- Where a cable harness enters a robot's elbow it passes through a steel bearing ring with screw heads and edges inside. This part guides it past them.
- Datum: the ring's inner end face, z outward.
- Ring: from z = 0 to 1.5 a recess 41.2 mm across; to z = 5 a 40 mm bore; beyond that a pocket 53.5 mm across, ending at z = 21.65. The ring's outer end is 60 mm across.
- Six M3 cap heads stand in the pocket from z = 5 to 8, on a 47 mm circle.
- The harness is about 17 mm thick and twists by up to 133° each way, rubbing lightly.
- The part goes in and comes out from the outer side, by hand, with no access from within.
- Dry; no grease near the cables.
- One in each robot, 400 a year.

Cables rub here without grease, so the sleeve is acetal, which is slippery and springy. It is turned from tube and then slit.

The 1.5 mm wall leaves a 37 mm bore for the harness and stands between it and the screw heads. At the outer end the bore flares at 45°, so the cables bend over no sharp edge.

With no access from within, it has to fix itself. Eight slits, 3 mm wide and 14 mm long, divide the inner end into fingers. A barb on them stands 0.37 mm proud of the 40 mm bore and snaps into the recess behind it. Bending a 14 mm finger that far strains it by less than 1%, so it can be repeated.

A brim 1.5 mm thick rests on the ring's outer end. At 63 mm across it overhangs the ring by 1.5 mm, enough for fingertips to pull the sleeve out.

CAD program (CadQuery, mm):

```python
"""J3 cable sleeve. z points outward, as in the brief, but the ring's inner end face lies at z = -5 here."""

import cadquery as cq

SLIP = 0.03  # comes off a pilot

# G3 ring
D, B, FOOT, BORE, GROOVE, TAIL = 60, 10, 5, 40, 2.15, 4.5

# sleeve
WALL, MOUTH, BRIM, SLITS, SLIT, FINGER = 1.5, 3, 1.5, 8, 3, 14

# barb
BARB_HIGH, BARB_LENGTH = 0.4, 1.5

seat_r, foot, end = BORE / 2 - SLIP, -FOOT, B + GROOVE + TAIL
bore, barb, behind = BORE / 2 - WALL, seat_r + BARB_HIGH, BARB_LENGTH - FOOT
top, brim, flare = end + WALL, D / 2 + BRIM, MOUTH

# (radius, z)
profile = [
    (bore + 0.2, foot),
    (seat_r - 0.1, foot),
    (barb, foot + 0.9),
    (barb, behind - BARB_HIGH),
    (seat_r, behind),
    (seat_r, end - flare),
    (seat_r + flare, end),
    (brim, end),
    (brim, top),
    (bore + flare + 1, top),
    (bore, top - flare - 1),
    (bore, foot + 0.2),
]

sleeve = cq.Workplane("XZ").polyline(profile).close().revolve(360, (0, 0, 0), (0, 1, 0))

slits = (
    cq.Workplane("XY", origin=(0, 0, foot))
    .polarArray(BORE / 2 - WALL / 2, 0, 360, SLITS)
    .slot2D(3 * SLIT, SLIT)
    .extrude(FINGER)
)

result = sleeve.cut(slits)
```
